This is the front shell of a 400 V industrial plug, 200,000 a year, used outdoors. x starts at the mouth; angles run clockwise from the top, seen from the front.

The socket needs 56.1 mm outside, a 48.8 mm bore 37 deep, and a 6 mm wide key at the bottom. Inside, a contact insert 45 mm in diameter clamps on you between x = 39.5 and 41.5; its middle needs 42.6 mm. It must not rotate, and has a 3.2 mm keyway at the top.

Behind, a coupling ring with a 50 mm bore turns 90° and bears forward-facing surfaces of yours at x = 42.2. It passes two 50° projections up to 54 mm across, starting at 110° and 290°, and a third equally high at the top, between 355° and 16°. An O-ring, 56 × 2 mm, seals against you at x = 38.2. A sleeve couples through two 15° dogs starting at 110° and 325°, reaching forward to x = 45.2. A sprung hook, 1.9 mm left of the top centreline at x = 44.8 to 47, must lock the turn. Unplugging pulls with 150 N.

Live contacts sit inside and the shell gets knocked about, so I mould it in flame-retardant PA6. The shroud wall is 2.6 mm at the floor, and the bore widens to 49.6 mm at the mouth for draft.

A 2 mm ledge at x = 39.5 takes the insert's clamping, with a 3 mm rib as its key. Behind it, a spigot carries two lugs of 50°, 2.8 mm thick. Each takes 75 N about 1.3 mm from its root: 98 N mm on 21.5 × 2.8 mm, or 3.5 MPa.

A ramped catch at the top, from x = 45 to 47.2, pushes the hook forward on closing and then stands 0.4 mm beside it. Two notches of 17° in the spigot's end take the dogs with a degree to spare each side.

The flange's sealing face is formed by one piece of steel, so no parting line crosses the O-ring. The key is cored out to 1.9 mm walls. It reaches 33 mm from the axis, about 5 mm above the rim, which needs checking in sockets.

CAD program (CadQuery, mm):

```python
"""Front housing."""

import cadquery as cq

DRAFT, PLAY = 0.6, 0.2
RIM_R, MOUTH_R, BORE_R, FLOOR_X = 56.1 / 2, 24.8, 48.8 / 2, 37  # the bore widens to the mouth for draft
KEY_W = 6
KEY_L = 11
KEY_R = 33
KEY_WALL = 1.9
RIM_L, SHROUD_R, BEAD_X, TAB_R = 4.7, 27, 32.4, 37.2
LABEL_X, LABEL, LABEL_DEPTH = 19.5, (27.5, 22), 0.25
FLANGE_X = 36.5
RING_X = 38.4
GRIP_X = 42.2
FLANGE = (32.3, 13.6, 30.5, 30.5, 13.6, 32.3)  # crown height, upper corner y z, side corner y z, half width
LEDGE_X, LEDGE_R, CARRIER_X, SEAT_R, INDEX_W, INDEX_R = 39.5, 21.3, 41.5, 22.5, 3, 20
SPIGOT_R, SPIGOT_X, NECK_X, LUG_R, LUG_X = 24.7, 47.2, 39.7, 27, 45  # bayonet
SKIRT_R = 29.2
LUGS = (110, 290)
LUG_ARC = 50
DOGS = (110, 325)
DOG_ARC = 15
CATCH_Y = 1.5


def across(x):
    return cq.Workplane("YZ", origin=(x, 0, 0))


def turned(profile, start=0, arc=360):
    """Revolves (x, radius) corners about the plug's axis."""
    solid = cq.Workplane("XZ").polyline(profile).close().revolve(arc, (0, 0, 0), (1, 0, 0))
    return solid.rotate((0, 0, 0), (1, 0, 0), start)


def band(x0, x1, r0, r1, start=0, arc=360):
    return turned([(x0, r0), (x1, r0), (x1, r1), (x0, r1)], start, arc)


def octagon(x, high, y1, z1, y2, z2, wide):
    """The housing's section of eight crowned facets."""
    crown = (y2 - y1) ** 2 / 340
    ym, zm = (y1 + y2) / 2 + crown, (z1 + z2) / 2 + crown
    return (
        across(x)
        .moveTo(-y1, z1)
        .threePointArc((0, high), (y1, z1))
        .threePointArc((ym, zm), (y2, z2))
        .threePointArc((wide, 0), (y2, -z2))
        .threePointArc((ym, -zm), (y1, -z1))
        .threePointArc((0, -high), (-y1, -z1))
        .threePointArc((-ym, -zm), (-y2, -z2))
        .threePointArc((-wide, 0), (-y2, z2))
        .threePointArc((-ym, zm), (-y1, z1))
        .close()
    )


def tab(x):
    return across(x).polyline([(-7.5, -31), (-4.6, -TAB_R), (4.6, -TAB_R), (7.5, -31)]).close()


def key_hollow():
    # cores the key out from below
    return (
        cq.Workplane("XY", origin=(KEY_L / 2, 0, -KEY_R))
        .rect(KEY_L - 2 * KEY_WALL, KEY_W - 2 * KEY_WALL)
        .extrude(KEY_R - SHROUD_R, taper=1)
    )


label = (
    cq.Workplane("XZ")
    .moveTo(LABEL_X, 0)
    .rect(*LABEL)
    .extrude(RIM_R)
    .edges("|Y")
    .fillet(1.5)
    .cut(band(0, FLANGE_X, 0, SHROUD_R - LABEL_DEPTH))
)

part = turned([
    (0, 0), (0, RIM_R - 0.2), (0.2, RIM_R), (RIM_L, RIM_R), (RIM_L + 0.2, SHROUD_R), (FLANGE_X - 0.4, SHROUD_R), (FLANGE_X, SHROUD_R + 0.4),
    (FLANGE_X, LUG_R + 0.1), (NECK_X, LUG_R + 0.05), (NECK_X, SPIGOT_R), (SPIGOT_X, SPIGOT_R - 0.15), (SPIGOT_X, 0),
])
flange_t = RING_X - PLAY - FLANGE_X
part = part.union(octagon(FLANGE_X, *FLANGE).extrude(flange_t)).union(tab(FLANGE_X).extrude(flange_t))

for start in (-60, 120):  # beads that centre the shroud in the socket
    bead = turned(
        [(BEAD_X - 1.2, SHROUD_R - 1), (BEAD_X - 0.4, RIM_R), (BEAD_X + 0.4, RIM_R), (BEAD_X + 1.2, SHROUD_R - 1)], start, 120
    )
    part = part.union(bead.edges("%CIRCLE").fillet(0.4))

part = part.union(band(RIM_L - 1, 14, SHROUD_R - 1, RIM_R - 0.15, 167, 26))  # pad under the key
key = (
    across(0)
    .moveTo(-KEY_W / 2, 6.5 - KEY_R)
    .lineTo(-KEY_W / 2, KEY_W / 2 - KEY_R)
    .threePointArc((0, -KEY_R), (KEY_W / 2, KEY_W / 2 - KEY_R))
    .lineTo(KEY_W / 2, 6.5 - KEY_R)
    .close()
    .extrude(KEY_L)
)
part = part.union(key).cut(label).cut(key_hollow())

for start in LUGS:
    part = part.union(band(GRIP_X, LUG_X, SEAT_R, LUG_R, start, LUG_ARC))

# ramped catch for the locking slide
catch = (
    cq.Workplane("XY", origin=(0, 0, SEAT_R))
    .polyline([(LUG_X, CATCH_Y), (LUG_X, -2), (SPIGOT_X - 0.5, -6), (SPIGOT_X, -6), (SPIGOT_X, CATCH_Y)])
    .close()
    .extrude(LUG_R - SEAT_R + 1)
)
part = part.union(catch).cut(band(LUG_X, SPIGOT_X, LUG_R, SKIRT_R, -20, 40))

part = part.cut(turned([
    (0, 0), (0, MOUTH_R), (FLOOR_X, BORE_R), (FLOOR_X, SEAT_R + 0.3), (LEDGE_X, SEAT_R + 0.2), (LEDGE_X, LEDGE_R), (CARRIER_X, LEDGE_R),
    (CARRIER_X, SEAT_R), (SPIGOT_X, SEAT_R + 0.1), (SPIGOT_X, 0),
]))

# keys the carrier
index = (
    across(LEDGE_X)
    .moveTo(0, (SEAT_R + 1 + INDEX_R) / 2)
    .rect(INDEX_W, SEAT_R + 1 - INDEX_R)
    .extrude(5, taper=DRAFT)
)
part = part.union(index)

for start in DOGS:
    part = part.cut(band(LUG_X, SPIGOT_X, LEDGE_R, LUG_R, start - 1, DOG_ARC + 2))

result = part
```
